- Closes one end of the steel box that guides a robot's sprung drive wheel, and ties that end to the deck. Each robot has two boxes, so 1,200 cheeks a year.
- Datum: the cheek's outer face, the middle of the box's depth, and the box's underside.
- Box: 3 mm steel back, floor and roof, 48 mm deep and 143 mm high outside. It is joined to the cheek along their edges.
- Deck: its top is at 74 mm, and its edge 3 mm out from the outer face. An M5 screw comes up through it 12 mm out, at mid-depth.
- At some places an upright stands beside the screw. Its flange starts 8.5 mm out and 10.5 mm from mid-depth, on the left or on the right.
- Load: when the wheel strikes a step, the screw holds the cheek down against 710 N.

The 710 N decides the steel. The cheek is a 48 x 143 mm plate of 3 mm sheet, with a lug folded out of its own middle to lie on the deck. That saves a welded bracket. The lug is 26 mm wide at its fold, and the screw pulls 13.5 mm from the middle of the wall: 710 x 13.5 / (26 x 3² / 6) = 246 MPa. S235 would yield; S355 holds.

Folding the lug leaves a window in the plate. The strips beside it are 8 mm wide each. The slits beside the lug's root end round, so that no crack starts there.

Beyond the fold the lug tapers to 19 mm, which clears the upright by 1 mm. It tapers on both sides, so one part serves all four places. A hole for an M5 clinch nut lets the screw be driven from below.

The model, in CadQuery:

```python
"""Suspension cheek."""

import cadquery as cq

SIDES = (-1, 1)
CLINCH = {3: (4.2, 6.3, 1.5), 4: (5.4, 7.9, 2), 5: (6.4, 8.7, 2)}  # clinch nuts: shank, body, height
DECK_Z = 103
DECK_T = 3
DECK_TOP = DECK_Z + DECK_T
BOX_DEPTH = 48
BOX_Z0 = 32
BOX_Z1 = 175
BOX_T = 3
CHEEK_LUG_W = 26
LUG_L = 19.5
LUG_HOLE = 12
LUG_GAP = 3
LUG_TIP_W, LUG_TAPER = 19, (4, 7.5)  # a cheek's lug narrows beyond its fold, to pass the inner upright
LUG_WINDOW = 24  # above the deck

BOX_H, LUG_Z = BOX_Z1 - BOX_Z0, DECK_TOP - BOX_Z0


def lug_window(plane, width):
    """What is cut away round a lug that is folded out of the wall; the plane's origin is where the lug meets the deck."""
    window = (
        cq.Workplane(plane)
        .center(0, (LUG_WINDOW - BOX_T) / 2)
        .rect(width + 2 * LUG_GAP, LUG_WINDOW + BOX_T)
        .extrude(BOX_T + 1, both=True)
    )
    slits = (
        cq.Workplane(plane)
        .pushPoints([(s * (width + LUG_GAP) / 2, -(BOX_T + 1) / 2) for s in SIDES])  # the slits end round, so that no crack starts there
        .slot2D(BOX_T + 1 + LUG_GAP, LUG_GAP, 90)
        .extrude(BOX_T + 1, both=True)
    )
    return window.union(slits)


def lug(width):
    """Folded toward +x out of a wall whose outer face is x = 0; it bears on z = 0."""
    foot = (
        cq.Workplane("XZ")
        .moveTo(0, -BOX_T - 1)
        .lineTo(0, -BOX_T)
        .tangentArcPoint((BOX_T, 0), relative=False)
        .lineTo(LUG_L, 0)
        .lineTo(LUG_L, BOX_T)
        .lineTo(BOX_T, BOX_T)
        .tangentArcPoint((-BOX_T, -BOX_T), relative=False)
        .lineTo(-BOX_T, -BOX_T - 1)
        .close()
        .extrude(width / 2, both=True)
    )
    hole = cq.Workplane("XY").center(LUG_HOLE, 0).circle(CLINCH[5][0] / 2).extrude(2 * BOX_T, both=True)
    return foot.cut(hole)


cheek = (
    cq.Workplane("YZ")
    .center(0, BOX_H / 2)
    .rect(BOX_DEPTH, BOX_H)
    .extrude(-BOX_T)
    .edges("|X")
    .fillet(1)
    .cut(lug_window(cq.Plane((0, 0, LUG_Z), (0, 1, 0), (1, 0, 0)), CHEEK_LUG_W))
    .union(lug(CHEEK_LUG_W).translate((0, 0, LUG_Z)))
)
for s in SIDES:
    root, tip = s * CHEEK_LUG_W / 2, s * LUG_TIP_W / 2
    cheek = cheek.cut(
        cq.Workplane("XY", origin=(0, 0, LUG_Z))
        .polyline([(LUG_TAPER[0], root), (LUG_TAPER[1], tip), (LUG_L, tip), (LUG_L, root)])
        .close()
        .extrude(BOX_T)
    )

result = cheek
```
